One of two columns under an overhead control cabinet; this one brings in the mains. Heights are from the floor, depth is from the outer face, and width is from the centre line.

It stands on an 8 mm foot plate, 432 x 120 mm with 8 mm corner radii, whose top is at 110 mm, and ends under the roof at 1,798 mm. The cabinet's end wall meets its inner side at 120 mm depth, with M10 bolts at ±190 mm and heights 1,340 and 1,720 mm. They screw into two tapped nut bars, 36 x 10 x 420 mm, that are welded inside the column. A removable cover closes that side below the cabinet, with M5 screws at ±194 mm and heights 160, 690 and 1,220 mm.

A 22 mm main switch at 1,100 mm and an M25 cable gland at 220 mm go in one narrow side, at 60 mm depth. An M6 earth stud is welded to the inside of the outer face at 1,230 mm, 25 mm from the centre line towards the switch. The column carries about 1.2 kN and has to keep dust out. Thirty a year.

The column is also the cable duct, so I make it a shell with an open inner side instead of a post with separate covers. One 2 mm DC01 sheet, 1,688 mm long, is folded to 432 x 120 mm. Two 45 mm lips turn in along the open side.

The lips stiffen the opening and carry both joints. They have 11 mm holes for the cabinet's M10 bolts, and holes for clinch nuts at the cover's screws. They are also wide enough to seal the cover on.

The developed section is about 1,500 mm², so 1.2 kN is under 1 MPa if it spreads evenly. The cabinet hangs on the lips, about 86 mm off the section's centre, and with that bending the lips see up to about 4 MPa. Stiffness and dents decide the thickness, not strength. Inside radii of 6 mm match the foot plate's rounded corners.

The switch gets a 22.3 mm hole and the gland 25.5 mm. The shell is welded to its foot, gets its nut bars and earth stud, and is then powder-coated. The stud is masked, so that the earth lead meets bare metal.

CAD program (FreeCAD, mm):

```python
"""Supply column."""

import FreeCAD as App
import Part
from FreeCAD import Vector

REAR = Vector(-1, 0, 0)
NEAR = Vector(0, -1, 0)
SIDES = (-1, 1)
CLEAR = {3: 3.4, 4: 4.5, 5: 5.5, 6: 6.6, 8: 9, 10: 11, 12: 13}  # ISO 273 clearance holes
SHEET = 2
WIDE_R = 6
CLINCH = {3: 4.2, 5: 6.4, 6: 8.7, 8: 10.5}  # holes for clinch nuts in sheet
PORTAL_W = 432
PORTAL_Z = 1800
FACE_X = PORTAL_W / 2
COLUMN_D = 120
COLUMN_LIP = 45
COLUMN_Z = 110
CABINET_TOP_Z = PORTAL_Z - SHEET
PORTAL_BOLT_X = 190
PORTAL_BOLT_Z = (1340, 1720)
BUTTON_HOLE = 22.3
ISOLATOR_Z = 1100
INLET_Z = 220
INLET = 25
COVER_SCREWS = [(s * 194, z) for s in SIDES for z in (160, 690, 1220)]


def pegs(d, points, way, length):
    return [Part.makeCylinder(d / 2, length, Vector(*point), way) for point in points]


def holes(shape, d, points, way, depth):
    return shape.cut(pegs(d, points, way, depth))


def rounded_block(inset, radius):
    """A block the height of the column, with its upright edges rounded."""
    block = Part.makeBox(
        PORTAL_W - 2 * inset,
        COLUMN_D - 2 * inset,
        CABINET_TOP_Z - COLUMN_Z,
        Vector(-FACE_X + inset, inset, COLUMN_Z),
    )
    uprights = [e for e in block.Edges if e.BoundBox.ZLength > 1]
    return block.makeFillet(radius, uprights)


def column():
    lip = FACE_X - COLUMN_LIP
    shape = rounded_block(0, WIDE_R + SHEET).cut(rounded_block(SHEET, WIDE_R))
    # the opening between the lips
    opening = Part.makeBox(
        2 * lip,
        COLUMN_D,
        CABINET_TOP_Z - COLUMN_Z + 2,
        Vector(-lip, COLUMN_D / 2, COLUMN_Z - 1),
    )
    shape = shape.cut(opening)
    shape = holes(shape, CLEAR[10], portal_bolts(COLUMN_D), NEAR, SHEET)
    return holes(shape, CLINCH[5], [(x, COLUMN_D, z) for x, z in COVER_SCREWS], NEAR, SHEET)


def portal_bolts(y):
    return [(s * PORTAL_BOLT_X, y, z) for s in SIDES for z in PORTAL_BOLT_Z]


shell = column()
shell = holes(shell, BUTTON_HOLE, [(FACE_X, COLUMN_D / 2, ISOLATOR_Z)], REAR, SHEET)
shell = holes(shell, INLET + 0.5, [(FACE_X, COLUMN_D / 2, INLET_Z)], REAR, SHEET)

result = shell.removeSplitter()
Part.show(result)
```
